Disposable plastic mixers hang under a glue valve and are changed by hand whenever glue has set in them. This piece holds the mixer on.

Heights are from the valve's underside, downward:
- The valve's nose has a 7/8-9 male thread from 4.4 to 14 mm.
- The mixer's bell is 19 mm across and lies from 14 to 21.5 mm. Below it the tube is 14.6 mm across.
- The piece must press the bell up against the nose.
- Glue pressure of up to 32 bar acts on a 16 mm circle and pushes the mixer down with about 640 N.
- The operator works in gloves, without a tool, and must see the can below.
- Spilt glue has to wipe off.

120 a year.

The nut reaches from 1 mm under the valve to 23.5 mm. A 7/8-9 thread runs 16 mm deep. Below it the bore stays at 19.4 mm down to 21.5 mm, just wide enough for the 19 mm bell. A 2 mm floor with a 15 mm hole lets the tube through and carries the bell on its rim. The 640 N pushes on 107 mm² there, only 6 MPa.

Outside it is a cone, 38 mm across at the top for a gloved grip and 21 mm at the bottom, so the operator sees past it to the can. The wall is thinnest beside the bell, about 1.5 mm. The surface is smooth, so glue wipes off; the price is less grip than a knurl would give.

I turn it from 6061 bar and anodise it. The nut is drilled, bored and tapped in the bar first and parted off, then screwed onto a threaded arbor while the cone is cut. The cone can't come first: it narrows toward the chuck at 22.5° a side, and jaws closing on it would squeeze the nut out.

The model, in FreeCAD:

```python
"""Mixer nut."""

import FreeCAD as App
import Part
from FreeCAD import Vector

UNC_78 = (22.22, 2.822)  # 7/8-9 bell mixer thread
BELL_Z, BELL_H = -14, 7.5
MIXER_NUT = [(10.5, -23.5), (19, -3), (19, -1.5), (18.5, -1)]


def half_section(outside):
    """The face that is revolved about Z; it reaches the axis."""
    points = [(0, outside[0][1])] + outside + [(0, outside[-1][1])]
    points = [Vector(x, 0, z) for x, z in points]
    return Part.Face(Part.makePolygon(points + points[:1]))


def hole(d, depth):
    """A flat-ended round hole, entered from the top face."""
    return Part.makeCylinder(d / 2, depth, Vector(0, 0, -1), Vector(0, 0, -1))


nut = half_section(MIXER_NUT).revolve(Vector(0, 0, 0), Vector(0, 0, 1), 360)

d, pitch = UNC_78
drill = round((d - pitch) * 20) / 20
nut = nut.cut(hole(15, 22.5))
nut = nut.cut(hole(drill, BELL_H - BELL_Z - 1))
nut = nut.cut(hole(d, 16))

result = nut.removeSplitter()
Part.show(result)
```
